Slot sensors along the side of a linear axis must be movable to any position, and each needs a mount; 600 a year, dry hall, no load beyond a light pull from the cable. The axis's wall has a T-slot whose centre is 7 above the bed, with a 3.4 mouth, a 1.5 lip and M3 square nuts 2.4 thick. The sensor's back flange is 26 wide and 3.5 thick with two holes 19 apart, which must sit 21 above the bed, and the middle of its fork is 7 from the flange's back. The flag that it reads runs with its middle 12 off the wall.

The flag fixes the thickness: 12 off the wall less 7 inside the sensor leaves 5 mm. That suits the threads too, since an M3 × 8 screw through the 3.5 flange has 4.5 mm to hold in. A flat plate is therefore enough, with no bend or spacer.

I cut it from S235 by laser, 32 × 26. It covers the sensor's flange and stays 1 above the bed. Two 3.4 holes lie on the T-slot's line and two M3 threads 14 higher, both pairs 19 apart. The rows are far enough apart for the lower screws' heads to clear the sensor's body. Two nuts in the slot also keep the plate from turning when the cable is pulled.

The threads are drilled and tapped in a jig, and the plate is tumbled and blackened.

The part in build123d (millimetres):

```python
"""Sensor plate. Flat as cut; the screws of the T-slot lie on y = 0."""

from build123d import *

CLEAR = {2: 2.4, 3: 3.4, 4: 4.5, 5: 5.5, 6: 6.6}
T_SLOT_Z = 7
SENSOR_Z = 16
SENSOR_SCREW_Y = 9.5
SENSOR_SCREW_Z = 5
SENSOR_PLATE_L, SENSOR_PLATE_H, SENSOR_PLATE_T, SENSOR_PLATE_FOOT = 32, 26, 5, 6
BOTH = (-1, 1)
UNDER = (Align.CENTER, Align.CENTER, Align.MAX)


def pairs(x, ys):
    """Places at both sides of the middle."""
    return [(s * x, y) for s in BOTH for y in ys]


def level(z, points):
    return [(x, y, z) for x, y in points]


def bore(d, depth):
    Cylinder(d / 2, depth, align=UNDER, mode=Mode.SUBTRACT)


SENSOR_TAPS = pairs(SENSOR_SCREW_Y, [SENSOR_Z + SENSOR_SCREW_Z - T_SLOT_Z])

with BuildPart() as plate:
    with BuildSketch():
        with Locations((0, SENSOR_PLATE_H / 2 - SENSOR_PLATE_FOOT)):
            RectangleRounded(SENSOR_PLATE_L, SENSOR_PLATE_H, 2)
        with Locations(*pairs(SENSOR_SCREW_Y, [0])):
            Circle(CLEAR[3] / 2, mode=Mode.SUBTRACT)
    extrude(amount=SENSOR_PLATE_T)
    with Locations(*level(SENSOR_PLATE_T, SENSOR_TAPS)):
        bore(3, SENSOR_PLATE_T)

result = plate.part
```
